The hub carries two folding blades on top of a drone motor. Measure from the rotor's axis, with z = 0 on the motor's flat top and x along the line of the blades.

- The motor has four M3 threads on a 31 mm circle, at 60, 120, 240 and 300 degrees from x. The shaft's head, 17 mm across and 3 mm high, stands proud in the middle.
- The blades pivot at x = ±36 on M6 x 30 bolts that come from above, through a 1.6 mm washer and a 3 mm top plate. Each blade's eye is 35 mm across. With its spring and washers it needs 17.2 mm of height under that plate.
- Each blade swings 111 degrees either way.

At the top speed of 4,300 rpm each blade pulls outward with about 5.5 kN. The rotor also carries 210 N of lift and 9 N m. It works in fertiliser spray. 2,000 a year.

The blades' pull decides the section. At a pivot the hub is 26 mm wide and 9 mm thick. Less the M6 hole that leaves 180 mm², so the whole 5.5 kN gives 31 MPa in plain tension. But the blades pull at the middle of their eyes, 13.7 mm above the middle of the floor. That lever makes 75 N m, which on the floor's 270 mm³ would add 280 MPa, and 6061-T6 yields at about 275. So the floor cannot do without the top plate, which lies 23.2 mm above the floor's middle and balances the lever with 3.2 kN. Even if the plate takes only half of that, the floor is left with 38 N m and 3.9 kN, or 163 MPa, and holds. The rotor must never turn without its plate or with a loose pivot bolt. I mill it from 6061-T6 flat bar and anodise it against the spray.

The bolts screw straight into the 9 mm floor and find 8.2 mm of thread. In the middle the plan widens to 44 mm, to take the four M3 screws. A recess from below, 17.1 mm across and 3.5 mm deep, drops over the shaft's head and centres the hub.

Three posts, each 4.5 x 18 mm, rise 17.2 mm from the floor to support the top plate between the blades. The outer two end 18 mm from the axis, while a swinging eye comes in to 18.5 mm, so they just clear it. The M3 heads lie outside the posts' ends, where a key reaches them.

The part in CadQuery (millimetres):

```python
"""Propeller hub."""

import math
import cadquery as cq

SIDES = (-1, 1)  # left and right, or front and rear
SHAFT_HEAD_D, SHAFT_HEAD_H = 17, 3
PIVOT_R = 36
EYE_H = 14
FRICTION_T = 1
WAVE_GAP = 1.2
HUB_D = 44
HUB_W = 26
HUB_FLOOR = 9
HUB_PCD = 31
POST_X = 15.7
POST_W = 4.5
HUB_TOP = HUB_FLOOR + WAVE_GAP + EYE_H + 2 * FRICTION_T
CLEARANCE = {3: 3.4, 4: 4.5, 5: 5.5, 6: 6.6}


def sin(angle):
    return math.sin(math.radians(angle))


def cos(angle):
    return math.cos(math.radians(angle))


def both_halves(corners):
    """The corners of one half, and those of its mirror image across the first axis."""
    return [*corners, *((x, -y) for x, y in reversed(corners))]


HUB_SCREWS = [(HUB_PCD / 2 * cos(turn), HUB_PCD / 2 * sin(turn)) for turn in (60, 120, 240, 300)]

waist = HUB_W / 2
hub = (
    cq.Workplane("XY")
    .slot2D(2 * PIVOT_R + HUB_W, HUB_W)
    .extrude(HUB_FLOOR)
    .polyline(both_halves([(-POST_X - 8, waist), (-10, HUB_D / 2), (10, HUB_D / 2), (POST_X + 8, waist)]))
    .close()
    .extrude(HUB_FLOOR)
    .edges("|Z")
    .filter(lambda e: abs(e.Center().x) < POST_X + 9)
    .fillet(12)
)

posts = (
    cq.Workplane("XY", origin=(0, 0, HUB_FLOOR))
    .pushPoints([(-POST_X, 0), (0, 0), (POST_X, 0)])
    .rect(POST_W, 18)
    .extrude(HUB_TOP - HUB_FLOOR)
    .edges("|Z")
    .fillet(2)
)

floor = cq.Workplane("XY", origin=(0, 0, HUB_FLOOR))
result = (
    hub.union(posts)
    .copyWorkplane(floor)
    .pushPoints([(side * PIVOT_R, 0) for side in SIDES])
    .hole(6, HUB_FLOOR)
    .copyWorkplane(floor)
    .pushPoints(HUB_SCREWS)
    .hole(CLEARANCE[3], HUB_FLOOR)
    .copyWorkplane(cq.Workplane("XY"))
    .circle((SHAFT_HEAD_D + 0.1) / 2)
    .cutBlind(SHAFT_HEAD_H + 0.5)
)
```
